One conductor feeds the same pole of nine outlets in a power strip. Three are used in each strip, 90,000 a year.

Datum: the first outlet's fork; sizes in mm.
- Nine forks in line at 33.9 pitch, each 1.75 wide and open to the back. The conductor is pressed in and soldered.
- Current: 10 A, all of which may go to the last fork. No more than 5 A/mm².
- A stranded 2.5 mm² lead joins at the end before the first fork. It must hold mechanically before it is soldered.
- Conductors of the other poles run parallel, 7 to the side. The other poles' forked tails come within 4.25 of this one's centre line. Keep 3 clear.
- Free space: 20 before the first fork, 12 behind the line of the forks.
- Enclosed, dry, up to 25 K above room temperature.

Bare copper wire of 1.8 diameter has 2.54 mm², so 10 A is 3.9 A/mm². It is 0.05 wider than the forks and stays put for soldering. To the nearest tail it leaves 4.25 - 0.9 = 3.35.

The straight part starts 9 before the first fork and ends 4 past the last: 9 + 8 x 33.9 + 4 = 284.2. Its resistance is about 1.9 milliohm, so it drops 0.02 V at full current.

For the lead, the fed end is curled into an eye of 2.7 mean radius, and the strands are hooked through it before soldering. The eye is curled backwards, in the plane of the wire, so the distance to the conductors at the side does not shrink. It stands 6.3 behind the wire's middle, within the 12 available. The hooked strands, about 2 thick, do stand out to the side: 0.9 + 2 = 2.9 from the centre line, which can leave only 4.25 - 2.9 = 1.35 to a tail beside the eye. So the soldered joint is covered with an insulating sleeve.

The wire is straightened from the coil and the eye is curled on the free end. The straight is then fed out and cut, so no long piece has to swing round the bender.

CAD program (OpenSCAD, mm):

```openscad
// Bus wire. The origin is on the wire's middle, 9 before the first fork; X runs toward the last fork, Z to the back.

$fn = 96;

OUTLET_W = 33.9;
OUTLETS = 9;
BUS_D = 1.8;
BUS_LEAD = 9;
BUS_END = 4;
EYE_R = 2.7;      // bend radius
EYE = [1, 0.8];   // the straight after each bend
BUS_L = BUS_LEAD + (OUTLETS - 1) * OUTLET_W + BUS_END;

eps = 0.01;       // overlap of the straights into the bends

// Bend about the Y direction, from angle `from` through `angle`, X toward Z
module bend(from, angle) {
    rotate([90, 0, 0])
        rotate([0, 0, from])
            rotate_extrude(angle = angle)
                translate([EYE_R, 0])
                    circle(d = BUS_D);
}

module wire() {
    union() {
        translate([-eps, 0, 0])
            rotate([0, 90, 0])
                cylinder(d = BUS_D, h = BUS_L + eps);

        translate([0, 0, EYE_R])
            bend(90, 180);

        translate([-eps, 0, 2 * EYE_R])
            rotate([0, 90, 0])
                cylinder(d = BUS_D, h = EYE[0] + 2 * eps);

        translate([EYE[0], 0, EYE_R])
            bend(0, 90);

        translate([EYE[0] + EYE_R, 0, EYE_R - EYE[1]])
            cylinder(d = BUS_D, h = EYE[1] + eps);
    }
}

wire();
```
